A belt pulley on one side of a robot's shoulder must turn the input of a hollow reducer from its far end. Take the reducer's input end as zero, with the pulley on the plus side. The input is 42 mm across, with six M3 threads on 35.5 mm and a 29 mm bore through its 55.5 mm length. Behind zero there is a room 8.5 mm deep and 44 mm wide, screw heads included. A ball bearing, 8 × 16 × 5 mm, slides in a seat from 56.5 to 64.5 mm. The pulley, bore 8 mm with a keyway for a 3 × 10 mm key, fills 66 to 77 mm; a cover lies at 84.5 mm. The shaft goes in through the reducer with its bearing already on. It carries 1.9 N m at peak and turns at up to 2,800 rpm. 800 a year are wanted.

The shaft reaches through the reducer, so it is one turned piece of C45 with a flange at the input end. All journals are turned against the tailstock in one set-up, which keeps the bearing true to the register. The flange is then drilled and the keyway milled.

The flange is 42 mm across and 4 mm thick. A 28.97 mm register, 6 mm long, centres it in the bore. The body drops to 16 mm, the bearing's own outside size, and both pass the 29 mm bore. A 10 mm shoulder ends at 59 mm and sets the bearing 0.5 mm short of its seat's end. The journal is 8.008 mm for a light press; beyond it the shaft is 7.99 mm, so bearing and pulley slide on.

The keyway is 1.8 mm deep. Taking only the 6.2 mm left, peak torsion is 16 × 1,900 / (π × 6.2³) = 41 MPa, low for C45.

The part in FreeCAD (millimetres):

```python
"""J2 input shaft."""

import math

import FreeCAD as App
import Part
from FreeCAD import Vector

PLAY = 0.03  # a pilot's clearance
PRESS = 0.008
CLEAR = {3: 3.4}


def ring(pcd, count, start=0):
    """Places on a bolt circle."""
    turns = [math.radians(start + 360 * k / count) for k in range(count)]
    return [(pcd / 2 * math.cos(t), pcd / 2 * math.sin(t)) for t in turns]


SIZE_25 = {"length": 55.5, "bore": 29, "in_d": 42, "in_pcd": 35.5}  # the make with a 110 mm flange
KEYS = {8: (3, 10, 1.8)}  # DIN 6885 A: side, length, sunk
BELT_WIDTH = 9
PULLEY_RIM = 1  # flange and side play, each side of the belt
INPUT_BEARING = (8, 16, 5)
FLOAT = 0.5
FLANGE_THICK, FLANGE_REACH = 3, 8  # drive flanges and stubs: the rim, and from under it to the output or journal
INPUT_FLANGE, PULLEY_OFF = 4, 3.5


def steps(start, *lands):
    """A profile of lands (diameter, where it ends), with a lead-in on each edge that stands out."""
    points = []
    near = [lands[0][0] - 4, *(d for d, _ in lands), lands[-1][0] - 4]
    for (d, end), before, after in zip(lands, near, near[2:]):
        first, second = (min(0.6, max(0, d - other)) for other in (before, after))
        points += [(d - first, start), (d, start + 0.3 * bool(first)), (d, end - 0.3 * bool(second)), (d - second, end)]
        start = end
    return list(dict.fromkeys((round(d, 3), round(z, 3)) for d, z in points))


def keyway(shaft, middle):
    side, length, sunk = KEYS[shaft]
    half, r = (length - side) / 2, side / 2
    floor, above = shaft / 2 - sunk, shaft / 2 + 1
    low, high = middle - half, middle + half
    a, b = Vector(floor, r, low), Vector(floor, r, high)
    c, d = Vector(floor, -r, high), Vector(floor, -r, low)
    track = Part.Wire([
        Part.LineSegment(a, b).toShape(),
        Part.Arc(b, Vector(floor, 0, high + r), c).toShape(),
        Part.LineSegment(c, d).toShape(),
        Part.Arc(d, Vector(floor, 0, low - r), a).toShape(),
    ])
    return Part.Face(track).extrude(Vector(above - floor, 0, 0))


def input_journal(r):
    """Where the bearing sits on an input shaft."""
    return r["length"] - 1 + FLANGE_REACH + FLANGE_THICK - 1 - FLOAT - INPUT_BEARING[2]


def turn(outside):
    """A round body from its profile of (diameter, z)."""
    points = [(0, outside[0][1]), *outside, (0, outside[-1][1])]
    half = Part.makePolygon([Vector(d / 2, 0, z) for d, z in points + points[:1]])
    return Part.Face(half).revolve(Vector(0, 0, 0), Vector(0, 0, 1), 360)


def input_shaft(r):
    """From the reducer's input end, at z = 0, back through its bore to the pulley."""
    (d, _, wide), shoulder, pulley_wide = INPUT_BEARING, input_journal(r), BELT_WIDTH + 2 * PULLEY_RIM
    middle = r["length"] - 1 + FLANGE_REACH + PULLEY_OFF + pulley_wide / 2
    body = turn(steps(
        -INPUT_FLANGE,
        (r["in_d"], 0),
        (r["bore"] - PLAY, 6),
        (16, r["length"] - 2),
        (10, shoulder),
        (d + PRESS, shoulder + wide),
        (d - 0.01, middle + pulley_wide / 2 + 1.5),
    ))
    holes = [Part.makeCylinder(CLEAR[3] / 2, INPUT_FLANGE + 1, Vector(x, y, -INPUT_FLANGE - 1)) for x, y in ring(r["in_pcd"], 6)]
    return body.cut(holes + [keyway(d, middle)])


result = input_shaft(SIZE_25)
Part.show(result)
```
